- Job: the pivot at each end of the two linear actuators that lift the scrub deck and the squeegee of a floor-cleaning robot.
- Datum: the middle of the actuator's clevis. The clevis is a round end of 22 mm diameter with a central slot 8.4 mm wide and a 10 mm cross bore.
- In the slot sits a tongue or sliding block, 8 mm thick, with a 10.2 mm bore.
- Load: up to 2,500 N across the pin, from the actuator's rating. The joint turns slowly through a few degrees.
- Environment: spray of dirty water and detergent under the machine.
- A mechanic must be able to take the joint apart from the side and use the pin again.
- Four per machine, 600 a year.

The pin works in double shear and must come out sideways, so it has a head at one end and a groove for a DIN 6799 retaining ring at the other.

- The shank is 9.94 mm, which slides through the 10 mm clevis bore. Shear is 2,500 / (2 x 77.6 mm²) = 16 MPa. Bending between cheeks and tongue is about 1,250 N x 5.6 mm / 96 mm³ = 73 MPa, low for stainless steel.
- The grip is 22.4 mm, 0.4 more than the clevis, so the ring goes on without force.
- The head is 15 mm wide and 3 mm thick. The ring's groove is 8 mm in diameter and 1.05 mm wide.
- A 0.8 mm chamfer leads the end through three bores in a row.

It is turned from bar in one set-up. Grade 303 cuts freely, and does not need a coating that the moving joint would wear off.

CAD program (CadQuery, mm):

```python
"""Ram pin. The origin lies under its head, 11 mm to the side of the clevis's middle; z runs along the pin toward the ring's groove."""

import cadquery as cq

PIN_D = 10


def pin_profile(d, grip, clip):
    r, groove, end = d / 2 - 0.03, clip[0] / 2, grip + clip[2] + 0.05
    return [(0, -3), (d / 2 + 2.5, -3), (d / 2 + 2.5, 0), (r, 0), (r, grip), (groove, grip), (groove, end), (r, end), (r, end + 2.4), (r - 0.8, end + 3.2), (0, end + 3.2)]


RAM_GRIP = 22.4
RAM_CLIP = (8, 16, 1)
profile = pin_profile(PIN_D, RAM_GRIP, RAM_CLIP)

result = cq.Workplane("XZ").polyline(profile).close().revolve(360, (0, 0), (0, 1))
```
